- Purpose: close the open side of a grease-packed gear case in a tracked robot, and keep water out.
- Datum: the motor shaft's axis; x points toward the driven pulley.
- Opening to cover: a round-ended slot 46.5 mm wide, its end centres at x 0 and x 21.
- Six M3 screws pass through lid and case into the body: at x −24, y ±10; x 4, y ±26; and x 38, y ±26. They clamp both.
- Sealing face: flat, with a 0.5 mm rubber gasket that is squeezed to 0.4 mm. A turning bush inside stands 0.2 mm above this face.
- Room: the case sits in a well 60 mm wide with a 30 mm end radius about the datum. A turning pulley's edge comes to x 48.6 at y 0.
- Load: screw clamping only; the grease is not under pressure.
- Yearly need: 20.

A flat plate is enough here, since the gasket lifts it 0.2 mm clear of the bush and there is no pressure. I laser-cut it from 3 mm 6061 sheet, tumble the edges and anodise it.

The outline follows the well: a 29.5 mm radius round the shaft axis, then straight sides 59 mm apart. That leaves 0.5 mm to the well's walls. It ends at x 47, 1.6 mm before the pulley's edge, with 3 mm corner radii.

The slot ends at 21 + 23.25 = 44.25 mm, so 2.75 mm of lid still covers the gasket beyond it. The pulley allows no more. Beside the four screws nearest the shaft the land between slot and hole is only about 1 mm, but there the clamping is strongest.

The six holes are 3.4 mm. There is no hole over the gears, so the gasket is the lid's only joint to keep tight.

The part in build123d (millimetres):

```python
"""Gear case lid. The motor shaft's axis is at x = 80, y = 0, so each x here is 80 more than in the brief."""

from build123d import *

CLEAR = {3: 3.4, 4: 4.5, 5: 5.5, 6: 6.6}  # ISO 273 medium
AXLE_U = 185
GEAR_MODULE = 1.5
RING_TEETH = 64
MID_TEETH = 28
PINION_TEETH = 20
MID_GEAR_U = AXLE_U - GEAR_MODULE * (RING_TEETH + MID_TEETH) / 2
MOTOR_U = MID_GEAR_U - GEAR_MODULE * (MID_TEETH + PINION_TEETH) / 2
CASE_R = 29.5
CASE_SCREWS = [(u, s * v) for u, v in ((56, 10), (84, 26), (118, 26)) for s in (1, -1)]
LID_END = 127
LID_T = 3


def lid_outline():
    with BuildSketch(mode=Mode.PRIVATE) as outline:
        with Locations((MOTOR_U, 0)):
            Circle(CASE_R)
            Rectangle(LID_END - MOTOR_U, 2 * CASE_R, align=(Align.MIN, Align.CENTER))
        fillet(vertices().group_by(Axis.X)[-1], 3)
        with Locations(*CASE_SCREWS):
            Circle(CLEAR[3] / 2, mode=Mode.SUBTRACT)
    return outline.sketch


with BuildPart() as lid:
    extrude(lid_outline(), LID_T)

result = lid.part
```
